A robot's forearm is open on one side so that a belt drive can be fitted. This part closes it and continues the painted outside.

Datum: elbow axis x = 0, forearm centre line y = z = 0, open side toward −y.
- The forearm's flat seat is at y = −40 and ends in a step at x = 134.
- Its outline at the joint is about z = ±30, ±43, ±48, ±49 and ±48 at x = 135, 170, 205, 260 and 305. It closes in a round end near x = 380. The skin swells to y = −65.
- M3 threads at (x, z): (151, ±28), (186, 41), (224, −44), (258, 45), (301, −43), (339, 39), (365, −29).
- A foam gasket, 1.5 mm thick, is to be squeezed to 1.0.
- Belt wheels at x = 250 and 340, z = 0 reach y = −60.2 at their end screws; belt and wheels stay within 20 mm of z = 0.
- Behind the wheel at x = 340 a round bearing flange, 66 mm across and centred on the same axis, stands on the seat up to y = −44. Its four screw heads, on a 60 mm circle, reach y = −47.
- IP67, knocks, frequent removal. 3,000 a year.

The outside is curved both ways and has to meet the forearm's skin all round. At 3,000 a year that suits a die casting in A380, painted afterwards. The wall is 2.5 mm.

The cover starts at x = 134.5, which leaves a 0.5 mm seam to the step. A shallow flat, tilted 11.5°, is taken off the swell. Its inside still clears the belt wheels. The wall round the screw recess at (365, −29) passes the bearing flange by only 0.2 mm, so it must not grow thicker there. Even so the gap is too small: the screws have 0.2 mm of play to each side in their 3.4 mm holes, and casting tolerance and paint come on top. The cover can catch on the flange and stay off its feet. The flange must be turned down from 66 to 65 mm, which widens the gap to 0.7 mm and still supports its screw heads.

Tightening must not decide how far the foam is squeezed. So a foot, 5.5 mm across and 1 mm high, stands under each of the eight screws and comes down on the forearm's seat. The gasket is then always 1 mm thick. The screw heads sit in recesses with a 3 mm floor. These open toward the cover's edge and have 3° of draft, so the die needs no slides for them.

CAD program (CadQuery, mm):

```python
"""Near forearm cover."""

import math
import cadquery as cq

DRAFT = 1.5
FORE_ROWS = [(105, -45, 45, 45, 2, 2), (135, -47, 47, 49, 2.3, 2.6), (170, -49, 49, 58, 2.7, 3.8), (205, -51, 51, 64, 3, 5), (260, -52, 52, 65, 3, 5),
             (305, -50, 50, 65, 3, 5.5), (382, -41, 41, 63, 3.6, 7.5)]
FORE_NOSE = (42, 2.1)
GASKET = 1
SEAM = 0.5
CLEARANCE = 3.4
CAP_HEAD = 5.5  # ISO 4762: head
FORE_STEP = 134
FORE_SEAT = 40
COVER_WALL = 2.5
COVER_FLOOR = 3
RECESS_DRAFT = 3
COVER_SCREWS = [(151, 28, 125), (151, -28, -125), (186, 41, 95), (224, -44, -90), (258, 45, 90), (301, -43, -85), (339, 39, 80), (365, -29, -50)]
FORE_FLAT = (8, 65.3, 11.5)  # a point (z, level) and the tilt of the lens-shaped flat
BEYOND = 500


def running(steps):
    """The running total of steps, from 0."""
    totals = [0]
    for step in steps:
        totals.append(totals[-1] + step)
    return totals


def last_below(totals, s):
    """The index of the last total that is not above s."""
    return sum(total <= s for total in totals) - 1


def quarter(half, width, p, q, count=8):
    """Points (u, y) from the edge of a section to its side, closer together where it turns."""
    lean = min(math.tan(math.radians(DRAFT)) * width, 0.5 * half)
    turns = [math.pi / 2 * (1 - math.cos(math.pi * k / 300)) / 2 for k in range(1, 300)]
    rises = [math.sin(t) for t in turns]
    fine = [(half, 0), *(((half - lean * r * (1 - (2 / q) ** 4 * r)) * (1 - r**q) ** (1 / p), width * r) for r in rises), (0, width)]
    legs = [(b[0] - a[0], b[1] - a[1]) for a, b in zip(fine, fine[1:])]
    heading = [math.atan2(-du, dy) for du, dy in legs]
    bends = [0, *(abs(b - a) for a, b in zip(heading, heading[1:]))]
    run = running(math.sqrt(math.hypot(*leg) * (math.hypot(*leg) + (half + width) * bend)) for leg, bend in zip(legs, bends))
    between = []
    for k in range(1, count):
        s = run[-1] * k / count
        i = last_below(run, s)
        between.append(tuple(fine[i][j] + legs[i][j] * (s - run[i]) / (run[i + 1] - run[i]) for j in (0, 1)))
    return [fine[0], *between, fine[-1]]


def section(row):
    """The closed outline of one row, in two halves that meet in the parting plane y = 0."""
    s, u0, u1, width, p, q = row
    mid, half = (u0 + u1) / 2, (u1 - u0) / 2
    points = quarter(half, width, p, q)
    flat = [(mid + u, y) for u, y in points] + [(mid - u, y) for u, y in points[-2::-1]]
    sides = [[cq.Vector(s, side * y, u) for u, y in flat] for side in (1, -1)]
    return cq.Wire.assembleEdges([cq.Edge.makeSpline(side, parameters=list(range(len(flat)))) for side in sides])


def nose(tip, following, depth, fullness):
    """Rows that close a link over depth, from the tip inward, with the edge rounded as on its sides."""
    rows = []
    for f in (0.12, 0.2, 0.3, 0.4, 0.5, 0.6, 0.7, 0.8, 0.87, 0.93, 0.97, 0.99, 1):
        t = (1 - f**fullness) ** (1 / fullness)
        share = depth * (1 - t) / (following[0] - tip[0])
        s, u0, u1, width, p, q = (a + (b - a) * share for a, b in zip(tip, following))
        mid, half = (u0 + u1) / 2, (u1 - u0) / 2
        blend = p + (fullness - p) * t**3
        rows.append((s, mid - half * f, mid + half * f, width * (1 - t**p) ** (1 / q) * (1 - (1 - f) ** 6), blend, q))
    return rows


def evened(rows, step=9):
    """Rows at even steps, on curves that pass through the given ones and never overshoot them."""
    gaps = [math.hypot(b[0] - a[0], max(abs(v - u) for u, v in zip(a[1:4], b[1:4]))) for a, b in zip(rows, rows[1:])]
    rates = [[(v - u) / h for u, v in zip(a, b)] for a, b, h in zip(rows, rows[1:], gaps)]
    slopes = [rates[0], *([2 * p * q / (p + q) if p * q > 0 else 0 for p, q in zip(a, b)] for a, b in zip(rates, rates[1:])), rates[-1]]
    ends, count, out = running(gaps), min(max(round(sum(gaps) / step), 20), 56), []
    for s in (i * ends[-1] / (count - 1) for i in range(count)):
        k = min(last_below(ends, s), len(gaps) - 1)
        h, t = gaps[k], (s - ends[k]) / gaps[k]
        weights = ((1 + 2 * t) * (1 - t) ** 2, t * t * (3 - 2 * t), t * (1 - t) ** 2 * h, t * t * (t - 1) * h)
        out.append([sum(w * v for w, v in zip(weights, values)) for values in zip(rows[k], rows[k + 1], slopes[k], slopes[k + 1])])
    return out


def skin(wall=0):
    """A smooth solid through the forearm's rows, along x; with wall, the room inside it."""
    rows, inset = FORE_ROWS, []
    for k, r in enumerate(rows):
        a, b = rows[max(k - 1, 0)], rows[min(k + 1, len(rows) - 1)]
        back, front, side = (wall * math.hypot(1, (b[i] - a[i]) / (b[0] - a[0])) for i in (1, 2, 3))
        inset.append((r[0], r[1] + back, r[2] - front, r[3] - side, *r[4:]))
    depth, fullness = FORE_NOSE
    tip = (inset[-1][0] - wall, *inset[-1][1:])
    inset = inset[:-1] + nose(tip, inset[-2], wall - depth, fullness)[::-1]
    return cq.Workplane(obj=cq.Solid.makeLoft([section(r) for r in evened(inset)]))


def cover_zone(seat, step, lean):
    """All that lies outside a cover's seat and beyond the step at its end."""
    outline = [(step, -seat), (BEYOND, -seat), (BEYOND, -seat - 60), (step + 60 * math.tan(math.radians(lean)), -seat - 60)]
    return cq.Workplane("XY").polyline(outline).close().extrude(BEYOND, both=True)


def facet(wall=0):
    """What the flat of the cover takes off its skin."""
    z, level, tilt = FORE_FLAT
    normal = (0, -math.cos(math.radians(tilt)), math.sin(math.radians(tilt)))
    plane = cq.Plane(origin=(0, -level, z), xDir=(1, 0, 0), normal=normal)
    return cq.Workplane(plane).workplane(offset=-wall).circle(BEYOND).extrude(BEYOND + wall)


def screw_seat(x, z, way):
    """A plane on the casting at a screw of the cover, with x toward the edge."""
    toward = (math.cos(math.radians(way)), 0, math.sin(math.radians(way)))
    return cq.Plane(origin=(x, -FORE_SEAT, z), xDir=toward, normal=(0, -1, 0))


def well(seat, d, level):
    """A drafted pocket from that level outward: a U that opens toward +x."""
    return cq.Workplane(seat).workplane(offset=level).center(10, 0).slot2D(20 + d, d).extrude(40, taper=-RECESS_DRAFT)


seats = [screw_seat(*screw) for screw in COVER_SCREWS]

outside = skin().intersect(cover_zone(FORE_SEAT + GASKET, FORE_STEP + SEAM, 2)).cut(facet())
for seat in seats:
    outside = outside.cut(well(seat, CAP_HEAD + 0.8, GASKET + COVER_FLOOR))

inside = skin(COVER_WALL).intersect(cover_zone(FORE_SEAT, FORE_STEP + SEAM + COVER_WALL, RECESS_DRAFT)).cut(facet(COVER_WALL))
for seat in seats:
    inside = inside.cut(well(seat, CAP_HEAD + 4.2, -1))
room = max(inside.solids().vals(), key=lambda solid: solid.Volume())

# A foot under each screw comes down on the casting, and so sets the gasket's squeeze.
part = outside
for seat in seats:
    part = part.union(cq.Workplane(seat).circle(CAP_HEAD / 2).extrude(GASKET))

part = part.cut(cq.Workplane(obj=room))
r = CLEARANCE / 2
for seat in seats:
    pin = cq.Solid.makeCone(r + 0.2, r, GASKET + COVER_FLOOR, seat.origin, seat.zDir)
    part = part.cut(cq.Workplane(obj=pin))

result = part
```
